Please design the rail that carries one edge of a removable shelf in a nitrogen dry cabinet. Thirteen are stacked at 12.7 mm on each side wall, so we use 10,400 a year.

The rail spans two upright wires of 5 mm stainless steel 304 and is welded to both. With the datum midway between them, on the line through their axes, the uprights stand at +155 and -155 mm.

Shelves are stiff, 556 mm wide and 300 mm deep, and enter through a 558 mm opening. The uprights have to stand outside that width, so the bearing line must lie 13 mm further into the chamber than their axes. A centred shelf then overlaps it by 8 mm.

Allow 200 N a shelf, which is 50 N near each end of the rail. The rail must conduct static charge to the uprights and stand wiping with diluted isopropanol.

A straight wire between the uprights would miss the shelf, so each end is cranked and the middle stands 13 mm inwards. The rail is one 3.2 mm hard-drawn 304 wire with two bends, both 35° at 6 mm centreline radius, so one bending tool makes it. The ends are cut square and aim at the uprights' axes, which lets a resistance butt weld take the whole section.

The shelf bears at the cranks, about 20.3 mm from the weld. That gives 50 x 20.3 = 1,015 N·mm, and 1,015 / 3.2 mm³ = 315 MPa against 600 for the hard-drawn wire.

Welding softens the ends. There the plastic moment is 3.2³ / 6 x 230 = 1,256 N·mm, so the load uses 0.8 of it. A 2.8 mm wire would have only 840, so its ends would yield. The margin is small, so the first rack should be load-tested.

CAD program (OpenSCAD, mm):

```openscad
// Rack rail.

$fn = 96;

RACK_SPAN = 310;
POST_D = 5;
RAIL_D = 3.2;
RAIL_OUT = 13;
CRANK = 35;
CRANK_R = 6;
SET_DOWN = 0.14;  // a butt weld over the rail's whole section; its burn-off and collar are left off

BEND_STEPS = 14;

post = [0, RACK_SPAN / 2];
leg = [sin(CRANK), -cos(CRANK)];
crank = post + leg * (RAIL_OUT / leg.x);
end = post + leg * (POST_D / 2 - SET_DOWN);
bend = crank - [CRANK_R, CRANK_R * tan(CRANK / 2)];  // centre of the bend's arc

// From the middle between the uprights, x into the chamber; each cranked end butts against its upright.
// Each station is [x, y, angle of the section's plane].
rail_path = concat(
    [[end.x, -end.y, -CRANK]],
    [for (i = [0 : BEND_STEPS])
        let (a = CRANK * (i / BEND_STEPS - 1))
        [bend.x + CRANK_R * cos(a), -bend.y + CRANK_R * sin(a), a]],
    [for (i = [0 : BEND_STEPS])
        let (a = CRANK * i / BEND_STEPS)
        [bend.x + CRANK_R * cos(a), bend.y + CRANK_R * sin(a), a]],
    [[end.x, end.y, CRANK]]
);

// Round bar of diameter d along the stations of a path
module round_bar(path, d) {
    n = $fn;
    last = len(path) - 1;
    points = [
        for (s = path, j = [0 : n - 1])
            let (t = 360 * j / n, u = d / 2 * cos(t))
            [s[0] + u * cos(s[2]), s[1] + u * sin(s[2]), d / 2 * sin(t)]
    ];
    sides = [
        for (i = [0 : last - 1], j = [0 : n - 1])
            let (k = (j + 1) % n)
            [i * n + j, i * n + k, (i + 1) * n + k, (i + 1) * n + j]
    ];
    caps = [
        [for (j = [n - 1 : -1 : 0]) j],
        [for (j = [0 : n - 1]) last * n + j]
    ];
    polyhedron(points = points, faces = concat(sides, caps), convexity = 4);
}

round_bar(rail_path, RAIL_D);
```
